Technicians reach a robot's fuse and control board through an opening in the back of its column. It needs a cover that also lets warm air out. Distances are from the column's axis, heights from the floor.

- Opening: 188 mm wide, from 440 to 635 mm up, with 20 mm corners.
- The column's back is gently curved, 110 mm behind the axis in the middle, and flares to about 125 mm at the opening's lower edge; the cover continues that surface.
- Two frame uprights stand inside, 80 mm to each side, with rear faces 65 mm behind the axis. Each has an upright slot with M4 nuts that can be set at any height.
- The control board reaches 66 mm to each side.
- A 15 W computer sits inside, from 585 to 697 mm up.
- It comes off with a hand tool, many times in its life.
- Yearly need: 60.

The uprights give firm metal threads, so I fasten to them and not to the thin skin round the opening. That puts the screws about 40 mm below the surface. Four posts, 14 mm across, run from the cover to the uprights, at 470 and 605 mm height. They pass outside the control board.

Each post is bored 9 mm wide from outside and ends in a 4.5 mm floor under the screw head. A short M4 screw then does, and the post stands on metal, so tightening does not bend the cover.

Long hollow posts on a curved 3 mm panel are easy to print in PA12, and 60 a year do not call for a mould. White paint matches the column.

Six slots of 100 x 3.5 mm, centred at 590 mm, lie behind the computer's lower end. A 0.7 mm gap runs round the edge.

The model, in CadQuery:

```python
"""Service cover."""

import math
import cadquery as cq

LOWER_ROWS = (  # base and column, in one flowing surface
    (95, 254, 254, 254, 2, 0, 0), (125, 254, 254, 254, 2, 0, 0), (155, 254, 254, 254, 2, 0, 0), (185, 254, 254, 254, 2, 0, 0), (210, 254, 254, 254, 2, 0, 0), (260, 250, 251, 250, 2, 26, 0),
    (304, 244, 246, 245, 2, 52, 0), (326, 237, 240, 240, 2, 60, 0), (338, 212, 214, 218, 2.1, 53, 4), (355, 182, 180, 185, 2.3, 39, 14), (390, 165, 141, 146, 2.8, 22, 14),
    (445, 161, 110, 117, 3.4, 6, 3), (520, 161, 104, 110, 3.6, 0, 0), (590, 161, 104, 110, 3.6, 0, 0), (660, 161, 104, 110, 3.6, 0, 0), (720, 161, 104, 110, 3.6, 0, 0), (780, 161, 104, 110, 3.6, 0, 0))
SWELL_HALF = 80  # the foot of the column's front swells within this half width, and eases back beside it
SHOULDER_LEVEL, SHOULDER_EASE = 0.5, 0.3  # the base's shoulder climbs from the front to this share of the dip above its rows
WALL = 3  # printed shells
GAP = 0.7  # round a panel in its opening
FAR = 400  # beyond every skin
CLEAR = {3: 3.4, 4: 4.5, 5: 5.5, 6: 6.6}  # clearance holes
PROFILE = 20
LOWER_X = 80
LOWER_Y = 55
TRAY_Y = -LOWER_Y - PROFILE / 2  # minus the distance from the axis to the uprights' rear faces
SERVICE_HALF, SERVICE_Z, SERVICE_CORNER, SERVICE_SCREW_Z = 94, (440, 635), 20, (470, 605)
SERVICE_FLOOR = 4.5  # under the screw heads
VENT, VENT_PITCH, VENT_COUNT, VENT_Z = (100, 3.5), 9, 6, 590
SIDES = (1, -1)  # right and left, as a visitor sees them


def mirrored(points):
    return [(side * x, *rest) for x, *rest in points for side in SIDES]


def polar(r, angle):
    return r * math.cos(math.radians(angle)), r * math.sin(math.radians(angle))


def rods(points, y, d, length):
    """Bosses, or holes, that run back from y at each point in x and z."""
    return cq.Workplane("XZ", origin=(0, y, 0)).pushPoints(points).circle(d / 2).extrude(-length)


def smoothed(rows, step):
    """Sections at about even steps on the cubic spline that the rows control."""
    rows = [[2 * a - b for a, b in zip(rows[0], rows[1])], *rows, [2 * a - b for a, b in zip(rows[-1], rows[-2])]]
    sections = []
    for four in zip(rows, rows[1:], rows[2:], rows[3:]):
        count = max(3, round(math.dist(four[1], four[2]) / step))
        for t in (k / count for k in range(count)):
            weights = ((1 - t) ** 3, 3 * t**3 - 6 * t**2 + 4, -3 * t**3 + 3 * t**2 + 3 * t + 1, t**3)
            sections.append([sum(w * v for w, v in zip(weights, column)) / 6 for column in zip(*four)])
    return sections + [rows[-2]]


def oval(n, angles, crown=0.25):
    """Points round a unit section: fullness 2 is an ellipse, 6 nearly square; crown bows its sides, which gives a formed half its draft."""
    for c, s in (polar(1, angle) for angle in angles):
        r = 1
        for _ in range(8):
            r /= (abs(r * c) ** n + (1 - crown) * abs(r * s) ** n + crown * (r * s) ** 2) ** (1 / n)
        yield r * c, r * s


def lofted(rings, inset, tolerance):
    """A smooth solid through rings of points, each point sunk by inset square to the surface; the ends stay flat."""
    last, sunk = len(rings) - 1, []
    for i, ring in enumerate(rings):
        before, after = rings[max(i - 1, 0)], rings[min(i + 1, last)]
        round_ways = [(ring[(k + 1) % len(ring)] - p).normalized() + (p - ring[k - 1]).normalized() for k, p in enumerate(ring)]
        moves = [way.cross(b - a).normalized() * -inset for way, a, b in zip(round_ways, before, after)]
        if i in (0, last):
            axis = (ring[len(ring) // 4] - ring[0]).cross(ring[len(ring) // 2] - ring[0]).normalized()
            mean = sum(move.dot(axis) for move in moves) / len(moves)
            moves = [move + axis * (mean - move.dot(axis)) for move in moves]
        sunk.append([p + move for p, move in zip(ring, moves)])
    side = cq.Face.makeSplineApprox([ring + ring[:1] for ring in sunk], tol=tolerance, minDeg=3, maxDeg=3)
    ends = [cq.Face.makeFromWires(cq.Wire.assembleEdges([edge])) for edge in side.Edges() if edge.IsClosed()]
    return cq.Solid.makeSolid(cq.Shell.makeShell([side, *ends]))


def upright_rings(rows, step, angles):
    def climb(v):  # level in the rear half, so that the column's rear shell leaves its tool
        return SHOULDER_LEVEL - (1 + SHOULDER_LEVEL) * (math.hypot(min(v, 0), SHOULDER_EASE) - SHOULDER_EASE) / (math.hypot(1, SHOULDER_EASE) - SHOULDER_EASE)

    def bow(x, v):
        out = abs(x / SWELL_HALF) ** 3
        return (1 - out) * math.exp(-out / 2) * min(v, 0) ** 2

    def section(z, half, front, back, n, dip=0, swell=0):
        return [cq.Vector(half * u, (back if v > 0 else front) * v - swell * bow(half * u, v), z + dip * climb(v)) for u, v in oval(n, angles)]

    return [section(*row) for row in smoothed(rows, step)]


def skin(rows, inset=0):
    return cq.Workplane(obj=lofted(upright_rings(rows, 12, range(0, 360, 5)), inset, 0.04))


def panel(half, zs, corner, inset=0):
    return (
        cq.Workplane("XZ")
        .center(0, sum(zs) / 2)
        .rect(2 * (half - inset), zs[1] - zs[0] - 2 * inset)
        .extrude(-FAR)
        .edges("|Y")
        .fillet(corner - inset)
    )


SERVICE_POST_POINTS = mirrored([(LOWER_X, z) for z in SERVICE_SCREW_Z])

room = skin(LOWER_ROWS, WALL).cut(rods(SERVICE_POST_POINTS, -TRAY_Y, 14, 100))
vents = (
    cq.Workplane("XZ")
    .center(0, VENT_Z)
    .rarray(1, VENT_PITCH, 1, VENT_COUNT)
    .slot2D(*VENT)
    .extrude(-FAR)
)
cover = (
    panel(SERVICE_HALF, SERVICE_Z, SERVICE_CORNER, GAP)
    .intersect(skin(LOWER_ROWS))
    .cut(room)
    .cut(vents)
    .cut(rods(SERVICE_POST_POINTS, -TRAY_Y, CLEAR[4], 100))
    .cut(rods(SERVICE_POST_POINTS, -TRAY_Y + SERVICE_FLOOR, 9, 100))
)

result = cover
```
